Needed: the nut that tightens a steady rest on its lathe bed, one per rest, 200 a year.

It runs on an M20 x 2.5 bolt and presses on a milled cast-iron seat with a 22 mm hole. No washer is planned, and the iron should see well under 100 MPa. Depending on the bed, the bolt's end stands 20.5 to 28 mm above the seat. The load is 30 kN, from 120 N m.

The nut stands in a niche. From the bolt's axis, the casting is 24 mm away in front at the seat, 32 mm higher up, and nearly 50 mm to each side. Above, it is open. The turner slackens it whenever he moves the rest, with a ring spanner or socket, often without seeing it. Coolant and chips collect there.

A standard M20 nut, 30 mm across flats, would leave only a narrow ring round the 22 mm hole and press on the iron with well over 100 MPa. I go up to 36 mm, still a common spanner size. The seat is turned to 35 mm across, which leaves 582 mm² and 52 MPa. A socket for 36 mm fits inside the niche.

The height is 40 mm. The bolt's end, at 28 mm at most, stays inside the nut, where its thread can't be knocked, and the hexagon stands high enough to be found by feel. The top 8 mm is turned to a 45° cone, which guides the spanner on.

The blank is sawn from C45 round bar, the hexagon is milled, both ends are turned and the thread goes right through, with a small chamfer at each mouth.

CAD program (OpenSCAD, mm):

```openscad
// Clamp nut.

$fn = 96;

CLAMP_THREAD = 20;
TALL_NUT_AF = 36;
TALL_NUT_H = 40;
MOUTH = 0.5;  // chamfer of a tapped hole
eps = 0.01;

// [diameter, z] corners
TALL_NUT = [
    [TALL_NUT_AF - 9, TALL_NUT_H],
    [TALL_NUT_AF + 7, TALL_NUT_H - 8],
    [TALL_NUT_AF + 7, 2.5],
    [TALL_NUT_AF - 1, 0]
];

// A solid of revolution about z from [diameter, z] corners.
module revolved(profile) {
    rotate_extrude()
        polygon(concat(
            [[0, profile[0][1]]],
            [for (p = profile) [p[0] / 2, p[1]]],
            [[0, profile[len(profile) - 1][1]]]
        ));
}

// A tapped hole through the height h, chamfered at both ends.
module tapped_hole(thread, h) {
    mouth_d = thread + 2 * (MOUTH + eps);
    revolved([
        [mouth_d, h + eps],
        [thread, h - MOUTH],
        [thread, MOUTH],
        [mouth_d, -eps]
    ]);
}

module nut(across, thread, profile) {
    h = max([for (p = profile) p[1]]);
    difference() {
        intersection() {
            translate([0, 0, -eps])
                cylinder(r = across / 2 / cos(30), h = h + 2 * eps, $fn = 6);
            revolved(profile);
        }
        tapped_hole(thread, h);
    }
}

nut(TALL_NUT_AF, CLAMP_THREAD, TALL_NUT);
```
